When the cover of an RF matching unit is lifted, a safety switch must open the generators' enable loop within about 1 mm, and this bracket holds that switch from the rear panel. The switch has an M8 bush and a 12 x 20 mm body, its button stands 13.8 mm from the body's shoulder when free, and it closes after 1 mm of press, with up to 3 N. Measured from the rear panel's outer face, the cover's inner face and the switch's axis, the axis lies 46 mm forward, the cover must press the button 2.1 mm, and the 2 mm panel has two 4.5 mm holes 36 mm from the cover and 8 mm to either side; the unit works at 15 to 40 °C, and 300 are built a year.

The distance from cover to switch is what counts. A button 13.8 mm long, pressed 2.1 mm, puts the body's shoulder 11.7 mm from the cover. With 2 mm sheet, the shelf's near face is then 9.7 mm from it. The switch opens after 2.1 - 1 = 1.1 mm of lift.

The shelf may give way by only a small part of that. At 30 mm wide and 2 mm thick, with 42 mm from the upright leg to the switch and 25 mm along that leg to the screws, 3 N moves it 3 × 42² × (42 / 3 + 25) / (70,000 × 20) = 0.15 mm.

It ends 12 mm beyond the switch's axis, so the whole 20 mm body has a seat.

The upright leg lies on the panel and holds two M4 clinch nuts, so the screws go in from outside. One bend in laser-cut aluminium 5052-H32 makes the part, which is tumbled and conversion-coated.

CAD program (CadQuery, mm):

```python
"""Switch bracket, drawn where it sits in the unit.

The origin is at the middle of the case's width and depth, on the cover's outer face; z points into the unit, y to the rear.
The cover's inner face is at z = 2, the rear panel's outer face at y = 146, and the switch's axis at x = 45, y = 100.
"""

import cadquery as cq

DEPTH = 292
SHEET = 2
PLATE = 5
FLANGE = 18
BACK = DEPTH / 2
BEND = 2 * SHEET
WEB_Y = BACK - SHEET - BEND
CLINCH = {3: 4.2, 4: 5.4}  # holes for self-clinching nuts and standoffs
BRACKET_X, BRACKET_Y, BRACKET_WIDTH, BRACKET_LIFT = 45, 100, 30, 9.7  # the cover presses its switch 2 mm, and frees it before a finger passes
SWITCH_HOLE = 8.2

BRACKET_SCREWS = [(BRACKET_X + x, 38) for x in (-8, 8)]
COVER_SWITCH = (BRACKET_X, BRACKET_Y)

left, under = BRACKET_X - BRACKET_WIDTH / 2, SHEET + BRACKET_LIFT

# A sheet with a square bend of inside radius SHEET and its leg
bracket = (
    cq.Workplane("YZ", origin=(left, 0, 0))
    .moveTo(BRACKET_Y - 12, under)
    .lineTo(WEB_Y, under)
    .tangentArcPoint((BEND, BEND))
    .lineTo(WEB_Y + BEND, under + 2 * FLANGE)
    .hLine(-SHEET)
    .vLineTo(under + BEND)
    .tangentArcPoint((-SHEET, -SHEET))
    .hLineTo(BRACKET_Y - 12)
    .close()
    .extrude(BRACKET_WIDTH)
)

screw_holes = (
    cq.Workplane("XZ", origin=(0, BACK, 0))
    .pushPoints(BRACKET_SCREWS)
    .circle(CLINCH[4] / 2)
    .extrude(2 * PLATE)
)
switch_hole = (
    cq.Workplane("XY", origin=(0, 0, under))
    .pushPoints([COVER_SWITCH])
    .circle(SWITCH_HOLE / 2)
    .extrude(2 * PLATE)
)

result = bracket.cut(screw_holes).cut(switch_hole)
```
